Three steel tubes reach forward from a printer's rear wall and carry its bed. Their free ends need a crosspiece, so that a part standing to one side doesn't sink one tube alone.

- Datum: the middle tube's centre line.
- Tubes: 60 mm wide and 80 mm high, at x = 0 and ±460 mm, all level on top.
- End covers 3 mm thick close the crosspiece; with them it is 980 mm wide.
- The bed lies just above, so nothing may stand higher than the tubes.
- Load: allow 500 N at mid-length, carried by the outer tubes alone.
- It faces the operator.
- Ten a year.

A tube of the same height as the three it joins gives a full weld all round each end, and a level top. I take 60 x 80 x 4 mm S235, sawn square to 974 mm, which leaves room for the two covers.

If the outer tubes alone held it, 920 mm apart, 500 N in the middle would bend it by FL³/48EI = 500 x 920³ / (48 x 210,000 x 943,000) = 0.04 mm. It is therefore stiff enough to share load between the tubes, and a thicker wall would only add weight at the far end of the overhang.

Once the covers are welded on, the tube is closed. A 7 mm hole in its underside lets the hot air out during welding. There it is out of the operator's sight, and lets water drain.

The part in CadQuery (millimetres):

```python
"""Carrier front."""

import cadquery as cq

PLATE_3 = 3.04
WALL = 4
VENT = 7
CARRIER_W = 980
TUBE_W = 60
TUBE_H = 80


def hollow_section(length, width, height, wall, radius=None):
    # a steel tube's corners are as round as its wall is thick
    return (
        cq.Workplane("XY")
        .box(length, width, height)
        .edges("|X")
        .fillet(radius or wall)
        .cut(cq.Workplane("XY").box(length, width - 2 * wall, height - 2 * wall))
    )


tube = hollow_section(CARRIER_W - 2 * PLATE_3, TUBE_W, TUBE_H, WALL)
vent = cq.Workplane("XY", origin=(0, 0, -TUBE_H / 2)).circle(VENT / 2).extrude(WALL)

result = tube.cut(vent)
```
